A robot nods and tilts its head with two small servos, one above the other, whose axes cross at right angles. This bracket holds one servo; two of them, fixed back to back, hold both.

1. Servo: 21 mm wide and 24 mm thick, reaching 13 mm ahead of its axis and 27 mm behind. Both faces have M2 threads 15 and 23 mm behind the axis, 7 mm to each side of its middle line.
2. A 16 mm horn on each face must turn freely.
3. The two axes may be at most 35 mm apart, to keep the neck short.
4. A chin cover hangs from the lower bracket by two 2.9 mm screws, 21 mm ahead of the neck's centre and 10 mm apart.
5. Torque: 4 N m at peak.
6. Ten a year, with upper and lower brackets alike.
7. The lower bracket turns with the neck inside the chest's printed collar. The collar's bore is 61 mm, about the neck's centre, and its rim lies 8 mm below the lower servo's axis.

Both servos need the same grip, so one U of 2 mm 5052-H32 serves twice, the second turned by 90 degrees. It is laser-cut, bent and drilled.

Four rivets on a 10 mm square join the webs before the servos go in. Their heads set the height. Half the servo (10.5 mm), the web (2 mm) and a rivet head (1.8 mm) make 14.3 mm. I put the axis at 15 mm, which leaves 0.7 mm over the heads and places the two axes 30 mm apart.

The cheeks are 24 mm apart and start 11 mm behind the axis, 3 mm clear of the horn. Each takes four M2 screws. The web runs on to 26 mm ahead of the axis and carries the chin cover's screws there; on the upper bracket those holes stay empty.

The cheeks reach 10.5 mm below the lower axis, so their ends dip 2.5 mm into the collar. If they ran as far back as the servo, their rear corners would lie 27 mm behind the neck's centre and 14 mm to each side, and sweep a radius of √(27² + 14²) = 30.4 mm. That would leave 0.1 mm in the collar's 30.5 mm, too little for a bent part in a printed one: they might rub as the head turns. So the cheeks end 26 mm behind the axis and sweep √(26² + 14²) = 29.5 mm, which leaves about 1 mm.

If the web edges gave no support, 4 N m would pull two rivets with 4 / (2 × 0.010) = 200 N each.

The part in CadQuery (millimetres):

```python
"""Neck cross. Two of these, web to web, cross the pitch and the roll servo.

The origin is on the back of the web, 15 mm from the servo's axis; z points to the servo, and x toward its tail.
"""

import cadquery as cq

SMALL = dict(tail=27, thick=24, rows=(15, 23), across=(-7, 7))
CLEAR = {2: 2.4, 2.2: 2.6, 2.9: 3.4, 3: 3.4, 4: 4.5, 4.8: 5.4, 5: 5.5}  # ISO 273
RIVET_HOLE = 3.1
SHEET = 2
CROSS_H = 15
CROSS_RIVETS, THROAT_SCREWS = [(x, y) for x in (-5, 5) for y in (-5, 5)], [(x, -21) for x in (-5, 5)]
FAR = 400


def bend_radius(t):
    return t if t < 3 else t + 1


root, flat = (SMALL["rows"][0] - 4, SMALL["tail"] - 1), SMALL["thick"] / 2 - bend_radius(SHEET)  # 1 mm short of the tail, to clear the chest's collar
length, height = root[1] - root[0], CROSS_H + 10.5

# A U bent from sheet: the cheeks stand SMALL["thick"] apart in y
inside = (
    cq.Workplane("XY", origin=(root[0], 0, SHEET))
    .box(length, SMALL["thick"], height, centered=(False, True, False))
    .edges("|X and <Z")
    .fillet(bend_radius(SHEET))
)
channel = (
    cq.Workplane("XY", origin=(root[0], 0, 0))
    .box(length, SMALL["thick"] + 2 * SHEET, height, centered=(False, True, False))
    .edges("|X and <Z")
    .fillet(bend_radius(SHEET) + SHEET)
    .cut(inside)
    .edges("|Y and >Z")
    .fillet(3)
)

# The web, on z = 0
web = (
    cq.Workplane("XY", origin=(-26, 0, 0))
    .box(root[1] + 26, 2 * flat, SHEET, centered=(False, True, False))
    .edges("|Z and <X")
    .fillet(3)
)

case_holes = (
    cq.Workplane("XZ", origin=(0, 0, CROSS_H))
    .pushPoints([(x, y) for x in SMALL["rows"] for y in SMALL["across"]])
    .circle(CLEAR[2] / 2)
    .extrude(FAR, both=True)
)
rivet_holes = cq.Workplane("XY").pushPoints(CROSS_RIVETS).circle(RIVET_HOLE / 2).extrude(FAR, both=True)
throat_holes = (
    cq.Workplane("XY")
    .pushPoints([(y, x) for x, y in THROAT_SCREWS])
    .circle(CLEAR[3] / 2)
    .extrude(FAR, both=True)
)

result = channel.union(web).cut(case_holes).cut(rivet_holes).cut(throat_holes)
```
